A hoist has an eight-sided cover with an open end at front and rear. One cap design must close both.

Datum: the hoist's axis, at the cover's end face.
1. The face is 262 mm wide, from 136 mm above to 159 mm below the axis. A lip stands out 16 mm to fit inside the cap.
2. The lip has M3 inserts 8 mm out: two in the roof at ±45 mm, one in each side 40 mm below the axis.
3. At one end a 70 mm round encoder on the axis reaches 105 mm out. At the other a drive 156 x 160 mm, centred 20 mm above the axis, reaches 71 mm.
4. A 60 mm fan, 99 mm below the axis, needs about 1800 mm² of opening.
5. Mains inside: flame-retardant and removable. 400 a year.

One shape has to clear the long encoder and the broad drive. The cap is 115 mm deep, which leaves 7.5 mm over the encoder. It stays wide for the first 80 mm, then tapers steeply. At 400 a year with one mould, moulding in ABS V0 suits it.

The taper doubles as draft: the flattest face still slopes by almost 3°. The wall is 2.5 mm throughout, with creases rounded to 8 mm outside and 5.5 mm inside, so it cools evenly. The rim stands 2 mm inside the cover's outline, which hides small mismatches.

Fourteen vents, about 4 x 38 mm, give some 2100 mm² in the sloping lower face. They run along the mould's opening direction with their own draft, so they need no slides, and they end short of the lip. The four screw holes are square to slanted faces, so they are drilled in a jig.

CAD program (CadQuery, mm):

```python
"""Hoist end cap. The origin is on the hoist's axis, 135 inside the cover's end face; Z is up, and the cap reaches out towards -Y."""

import math
import cadquery as cq

X = cq.Vector(1, 0, 0)
Z = cq.Vector(0, 0, 1)
SIDES = (-1, 1)
CLEAR = {3: 3.4}  # ISO 273 medium


def mirrored(half):
    """A whole outline from its right half, given from the bottom up."""
    return [*half, *[(-x, y) for x, y in half[::-1]]]


COVER_WALL = 2.5
COVER_R = 8
COVER_SLANT = 60
SEAM_Y, LIP_Y = 135, 151
CAP_ROWS = [(-250, 90, 72, -100, 84, 72), (-215, 118, 130, -118, 82, 74), (-SEAM_Y, 129, 134, -157, 88, 78)]
VENT_W, VENT_Z, VENTS_X = 4, (-146, -108), [s * x for s in SIDES for x in range(16, 65, 8)]
CAP_SCREW_Y = -143


def octagon(y, half, top, bottom, half_top, half_bottom):
    rise = math.tan(math.radians(COVER_SLANT))
    right = [(half_bottom, bottom), (half, bottom + (half - half_bottom) * rise), (half, top - (half - half_top) * rise), (half_top, top)]
    return [cq.Vector(x, y, z) for x, z in mirrored(right)]


def facets(near, far):
    """The eight planes between two sections, facing out: bottom first, then up the right side."""
    a, b = octagon(*near), octagon(*far)
    return [cq.Plane(a[k], normal=(b[k] - a[k]).cross(a[k] - a[k - 1])) for k in range(8)]


def faceted(rows, inset, front, rear):
    """The solid inside the facets of rows, less inset all round, from y = front to rear, with its creases rounded."""
    solid = cq.Workplane(origin=(0, (front + rear) / 2, 0)).box(400, rear - front, 400)
    for near, far in zip(rows, rows[1:]):
        for plane in facets(near, far):
            face = cq.Face.makePlane(basePnt=plane.origin - plane.zDir * inset, dir=plane.zDir)
            inside = cq.selectors.DirectionMinMaxSelector(plane.zDir, directionMax=False)
            solid = solid.split(face).solids(inside).clean()
    return solid.edges().filter(lambda e: abs(e.Center().y - rear) > 0.01).fillet(COVER_R - inset)


def cap_screw_places():
    """On the cap's rim: two in the roof and one in each side."""
    planes = facets(*CAP_ROWS[1:])
    rays = [(4, (-45, CAP_SCREW_Y, 0), Z), (4, (45, CAP_SCREW_Y, 0), Z), (2, (0, CAP_SCREW_Y, -40), X), (6, (0, CAP_SCREW_Y, -40), X)]
    places = []
    for k, start, way in rays:
        start, normal = cq.Vector(*start), planes[k].zDir
        reach = (planes[k].origin - start).dot(normal) / way.dot(normal)
        places.append(cq.Plane(start + way * reach, normal=normal))
    return places


def vent_slots(front, rear):
    """The ribs of steel that form the vents, drafted from rear to front."""
    draft = (rear - front) * math.tan(math.radians(0.6))
    small, large = [
        cq.Sketch().rect(VENT_W + more, VENT_Z[1] - VENT_Z[0] + more).vertices().fillet(1.2 + more / 2)
        for more in (-draft, draft)
    ]
    slot = (
        cq.Workplane("XZ", origin=(0, front, sum(VENT_Z) / 2))
        .placeSketch(small, large.moved(cq.Location(cq.Vector(0, 0, front - rear))))
        .loft(ruled=True)
    )
    return cq.Workplane().pushPoints([(x, 0) for x in VENTS_X]).eachpoint(slot.val())


cap_skin = faceted(CAP_ROWS, 0, CAP_ROWS[0][0], -SEAM_Y)
cap_room = faceted(CAP_ROWS, COVER_WALL, CAP_ROWS[0][0] + COVER_WALL, -SEAM_Y)

cap = cap_skin.cut(cap_room).cut(vent_slots(CAP_ROWS[0][0], -LIP_Y))
for place in cap_screw_places():
    cap = cap.cut(cq.Workplane(place).circle(CLEAR[3] / 2).extrude(-COVER_WALL))

result = cap
```
